The front of a robot vacuum's top face needs a fixed panel with no visible screws, 200,000 a year. From the robot's axis, with the front toward −y, it lies in a rim of 76.6 mm radius on a ledge that starts at 74.5 mm; the lid behind it is 1.5 mm thick on the same level. The lid has its front edge at y −11.5 and ends of 42 mm radius about (±18, 30.5). Six 2.3 mm screws come up through seats 7 mm below the ledge, in wells 5.1 mm across, at (±27, −19), (±68, 14) and (±36, −63). The panel carries a knob at (0, −43), with one screw in a 5 mm boss that ends 0.5 mm below the ledge, and four keys at 45° on a 14.7 mm radius, 3.6 × 1.1 mm at the root and 3.5 × 1.0 mm where they enter the panel. It guides a 16.4 mm button at (−35, −48), whose 19 mm flange stops 1.7 mm below the ledge, and shows a 3 mm light pipe at (0, −17). It also holds down a 17 g cell, whose top is 3.2 mm below the ledge at (57, −36).

Everything has to hang from the underside, so this is one ABS moulding with its show face in the cavity. The plate is 1.5 mm thick and 76.1 mm in radius, which leaves 0.5 mm to the rim and rests 1.6 mm on the ledge.

Six posts reach down 7 mm to the screw seats. Their pilot holes end 1.2 mm under the face. Round the knob a recess 40 mm across is sunk by 0.5 mm, and the underside drops by the same amount, so the wall stays at 1.5 mm. The four key slots are 0.08 mm a side larger than the keys' roots; the keys taper, so their play in the slots is about 0.13 mm a side.

The button runs in a 17.2 mm hole with a collar 1.1 mm thick. The collar's foot is the button's upper stop. A rib 3.2 mm deep reaches the cell.

The lid's opening keeps a 0.6 mm gap. It would leave the panel's two horns running out to points, so they are cut off square at y 51, where they are still 1.1 mm wide at the foot. The bevels on both edges leave almost no flat on top there.

CAD program (FreeCAD, mm):

```python
"""Top panel. x and y run from the robot's axis; z = 0 is the floor it drives on, so the ledge is at PANEL_Z."""

import math

import FreeCAD as App
import Part
from FreeCAD import Vector

DRAFT = 0.6
SIDES = (1, -1)
SCREW_D = 2.3
PILOT_D = 1.9
CLEAR_D = 2.6
BOSS_D = 5
BODY_R = 85
PANEL_R, PANEL_Z, TOP_Z = 76.1, 47.2, 48.7
PANEL_SCREWS = [(s * x, y) for x, y in ((27, -19), (68, 14), (36, -63)) for s in SIDES]
PANEL_BOSS_Z = 40.2
LID_CORNER, LID_R, LID_GAP = (18, 30.5), 42, 0.6
KNOB, KNOB_D, RING_D, RING_DEPTH = (0, -43), 33, 40, 0.5
KNOB_SEAT_Z, KNOB_KEY, KNOB_KEYS = 46.7, (3.6, 1.1), 4
BUTTON = (-35, -48)
BUTTON_HOLE_D = 17.2
COLLAR_Z = 45.5
LAMP = (0, -17)
LAMP_D = 3
CELL = (57, -20)
CELL_D = 14.5
CELL_Z = 36.75


def lean(height, angle=DRAFT):
    return abs(height) * math.tan(math.radians(angle))


def lid_bay(grow, z):
    x, y = LID_CORNER
    r = LID_R + grow
    a, b = Vector(-x, y - r, z), Vector(x, y - r, z)
    c, d = Vector(x, y + r, z), Vector(-x, y + r, z)
    return Part.Wire([
        Part.LineSegment(a, b).toShape(),
        Part.Arc(b, Vector(x + r, y, z), c).toShape(),
        Part.LineSegment(c, d).toShape(),
        Part.Arc(d, Vector(-x - r, y, z), a).toShape(),
    ])


def block(x0, x1, y0, y1, start, end, angle=DRAFT):
    """A block drawn from one height to another, narrowing by the draft angle."""
    wires = []
    for z, d in ((start, 0), (end, lean(end - start, angle))):
        corners = [(x0 + d, y0 + d), (x1 - d, y0 + d), (x1 - d, y1 - d), (x0 + d, y1 - d), (x0 + d, y0 + d)]
        wires.append(Part.makePolygon([Vector(x, y, z) for x, y in corners]))
    return Part.makeLoft(wires, True, True)


def turned(profile, spots=((0, 0),)):
    """A profile of (radius, height) turned about an upright axis at each spot."""
    points = [Vector(r, 0, z) for r, z in profile]
    face = Part.Face(Part.makePolygon(points + points[:1]))
    body = face.revolve(Vector(0, 0, 0), Vector(0, 0, 1), 360)
    return Part.makeCompound([body.translated(Vector(x, y, 0)) for x, y in spots])


def posts(spots, diameter, start, end, angle=DRAFT):
    """Round bosses that have the diameter at their end, and grow toward their start."""
    return turned([(0, start), (diameter / 2 + lean(end - start, angle), start), (diameter / 2, end), (0, end)], spots)


def pilots(spots, mouth, floor):
    """Cored holes for tapping screws, with a lead-in."""
    way = 1 if floor > mouth else -1
    return turned([(0, mouth), (SCREW_D / 2 + 0.05, mouth), (PILOT_D / 2, mouth + way * 0.5), (PILOT_D / 2 - lean(floor - mouth, 0.55), floor), (0, floor)], spots)


def top_disc():
    return turned([(0, PANEL_Z), (PANEL_R, PANEL_Z), (PANEL_R, TOP_Z - 0.4), (PANEL_R - 0.4, TOP_Z), (0, TOP_Z)])


def knob_keys(grow=0):
    length, width = KNOB_KEY[0] + 2 * grow, KNOB_KEY[1] + 2 * grow
    middle = (KNOB_D - KNOB_KEY[0]) / 2
    key = Part.makeBox(length, width, TOP_Z - COLLAR_Z, Vector(middle - length / 2, -width / 2, COLLAR_Z))
    return Part.makeCompound([
        key.rotated(Vector(0, 0, 0), Vector(0, 0, 1), 45 + i * 360 / KNOB_KEYS).translated(Vector(*KNOB, 0))
        for i in range(KNOB_KEYS)
    ])


def make_top_panel():
    horn_y = 51
    panel = top_disc()
    panel = panel.cut(Part.makeBox(2 * BODY_R, BODY_R - horn_y, TOP_Z - PANEL_Z, Vector(-BODY_R, horn_y, PANEL_Z)))  # the horns end in a land
    panel = panel.cut(Part.Face(lid_bay(LID_GAP, PANEL_Z)).extrude(Vector(0, 0, TOP_Z - PANEL_Z)))
    panel = panel.cut(Part.makeLoft([lid_bay(LID_GAP, TOP_Z - 0.5), lid_bay(LID_GAP + 0.5, TOP_Z)], True, True))
    panel = panel.cut(turned([(0, TOP_Z), (RING_D / 2, TOP_Z), (RING_D / 2 - 0.4, TOP_Z - RING_DEPTH), (0, TOP_Z - RING_DEPTH)], [KNOB]))
    # Full wall under the ring, with the knob's sunk seat and key slots
    panel = panel.fuse(posts([KNOB], RING_D + 1, PANEL_Z, PANEL_Z - RING_DEPTH, 45)).removeSplitter()
    panel = panel.fuse(posts([KNOB], BOSS_D + 2.4, PANEL_Z, COLLAR_Z)).removeSplitter()
    panel = panel.cut(Part.makeCylinder((BOSS_D + 0.2) / 2, TOP_Z - KNOB_SEAT_Z, Vector(*KNOB, KNOB_SEAT_Z)))
    panel = panel.cut(Part.makeCylinder(CLEAR_D / 2, KNOB_SEAT_Z - COLLAR_Z, Vector(*KNOB, COLLAR_Z)))
    panel = panel.cut(knob_keys(0.08))
    panel = panel.fuse(posts([BUTTON], BUTTON_HOLE_D + 2.2, PANEL_Z, COLLAR_Z)).removeSplitter()
    panel = panel.cut(turned([(0, COLLAR_Z), (BUTTON_HOLE_D / 2, COLLAR_Z), (BUTTON_HOLE_D / 2 + 0.03, TOP_Z - 0.3), (BUTTON_HOLE_D / 2 + 0.3, TOP_Z), (0, TOP_Z)], [BUTTON]))
    panel = panel.cut(turned([(0, PANEL_Z), (LAMP_D / 2 + 0.3, PANEL_Z), (LAMP_D / 2 + 0.05, PANEL_Z + 0.3), (LAMP_D / 2 + 0.05, TOP_Z), (0, TOP_Z)], [LAMP]))
    panel = panel.fuse(block(CELL[0] - 4, CELL[0] + 4, CELL[1] - 16.5, CELL[1] - 15.5, PANEL_Z, CELL_Z + CELL_D / 2))  # holds the cell down
    panel = panel.fuse(posts(PANEL_SCREWS, BOSS_D - 0.3, PANEL_Z, PANEL_BOSS_Z)).removeSplitter()
    panel = panel.cut(pilots(PANEL_SCREWS, PANEL_BOSS_Z, PANEL_Z + 0.3))
    return panel.removeSplitter()


result = make_top_panel()
Part.show(result)
```
